A van's steel wheels need a cover that also carries a separate decorative ring. Take the hub's mounting face as zero, outward as plus. The rim ends at 72 mm, from 187 to 208 mm radius. Behind its 187 mm lip lies a groove of 188.5 mm radius, from 52 to 60 mm. Bolt heads on a 100 mm circle reach 76 mm. The ring is glued on a flat at 85 mm, from 102 mm radius outward, and nothing may stand beyond 100 mm. The ring reaches out to 215 mm radius, 4 mm in front of the tyre's wall, and one radial slot through it, 42 mm wide, leaves the flat bare. A fitter must be able to push the cover on and pull it off by hand. It meets sun, spray, stones and brake dust. 3,200 covers a year.

Pushed on by hand means snap hooks, and the groove behind the lip is the place for them. Six hooks, 20 mm wide, reach in and catch 1.4 mm behind the lip. They are flat and the lip is round, so their corners catch 1.7 mm, and stay bent by 0.2 mm in the groove. Each bends over about 22 mm with a root of 2.9 mm, so the strain is 1.5 × 2.9 × 1.7 / 22² = 1.5 %, which ASA bears for the few times that a cover comes off. Their backs slope at 45°, so a pull frees them, at about 80 N each with a modulus of 2,300 MPa and a friction of 0.3. All six at once would take nearly 500 N, so the cover has to be lifted at one side first.

Its edge gives fingers no hold for that, since it lies flat on the rim, and the 4 mm behind the ring are too few. So the flat has a finger hole in the ring's slot, 36 mm wide and from 150 to 175 mm radius, with its edges rounded by 1 mm. Two fingers hook behind the 12 mm of flat between the hole and the lip. Pulled there, the cover tips about its far edge, and each hook gives in proportion to its distance from that edge. When the first lets go, the six count as 2.4 hooks at the fingers, so even a cover that didn't bend would need 80 × 2.4 = 190 N: a hard pull, but one without a tool.

ASA also keeps its surface in sunlight. At this volume the cover is injection-moulded with a wall of about 3 mm.

The edge lands on the rim at 72 mm. The face is flat at 85 mm for the ring, and the middle rises to 95 mm, well clear of the bolt heads.

The barbs would normally need slides. Instead, pins in the cavity form them through six windows in the flat, which the ring then hides, glued with its slot over the finger hole, 13° to one side of a hook.

CAD program (CadQuery, mm):

```python
"""Wheel cap."""

import cadquery as cq

RIM_R = 208
RING_HOLE = 102
CAP_FACE = 85
RING_FACE = 97

CAP_OUTSIDE = [(0, RING_FACE - 2), (60, RING_FACE - 3), (RING_HOLE - 6, RING_FACE - 7), (RING_HOLE - 3, CAP_FACE), (RIM_R - 3, CAP_FACE), (RIM_R - 2, 72)]
CAP_INSIDE = [(RIM_R - 5, 72), (RIM_R - 5.8, CAP_FACE - 3), (RING_HOLE - 5, CAP_FACE - 3), (RING_HOLE - 8, RING_FACE - 9.8), (60, RING_FACE - 6), (0, RING_FACE - 5)]
BARB = [(188.4, 60), (186.7, 61.7)]  # 1.4 behind the rim's lip, with a back of 45 degrees
CAP_HOOK, CAP_HOOKS, HOOK_W = [(183.4, CAP_FACE - 2), (184.4, 53), (185.9, 53), (188.4, 59.5), *BARB, (186.3, CAP_FACE - 2)], 6, 20
FINGER_HOLE, SLOT_TURN = [(150, -18), (175, -18), (175, 18), (150, 18)], 13  # the ring's slot is glued over it, this many degrees from a hook


def turn(profile):
    """Revolves (radius, z) points about z."""
    return cq.Workplane("XZ").polyline(profile).close().revolve(360, (0, 0, 0), (0, 1, 0))


def at_hooks(section, width):
    """A bar of the (radius, z) section at each hook's place."""
    bar = cq.Workplane("XZ").polyline(section).close().extrude(width / 2, both=True)
    return [bar.rotate((0, 0, 0), (0, 0, 1), 360 * k / CAP_HOOKS) for k in range(CAP_HOOKS)]


def hook_pins():
    """The steel that forms each hook's barb, through a window under the ring."""
    section = [*BARB, (186.25, CAP_FACE + 1), (191.5, CAP_FACE + 1), (190.5, BARB[0][1])]
    return at_hooks(section, HOOK_W + 2)


cap = turn(CAP_OUTSIDE + CAP_INSIDE)
hole = (
    cq.Workplane("XY", origin=(0, 0, CAP_FACE))
    .polyline(FINGER_HOLE)
    .close()
    .extrude(5, both=True)
    .edges("|Z")
    .fillet(8)
    .rotate((0, 0, 0), (0, 0, 1), SLOT_TURN)
)
cap = cap.cut(hole)
cap = (
    cap.faces("|Z")
    .edges(cq.selectors.BoxSelector((140, 10, CAP_FACE - 4), (180, 60, CAP_FACE + 1)))
    .fillet(1)  # on both faces of the flat
)
for hook in at_hooks(CAP_HOOK, HOOK_W):  # they snap into the groove under the rim's bead seat
    cap = cap.union(hook)
for pin in hook_pins():
    cap = cap.cut(pin)

result = cap
```
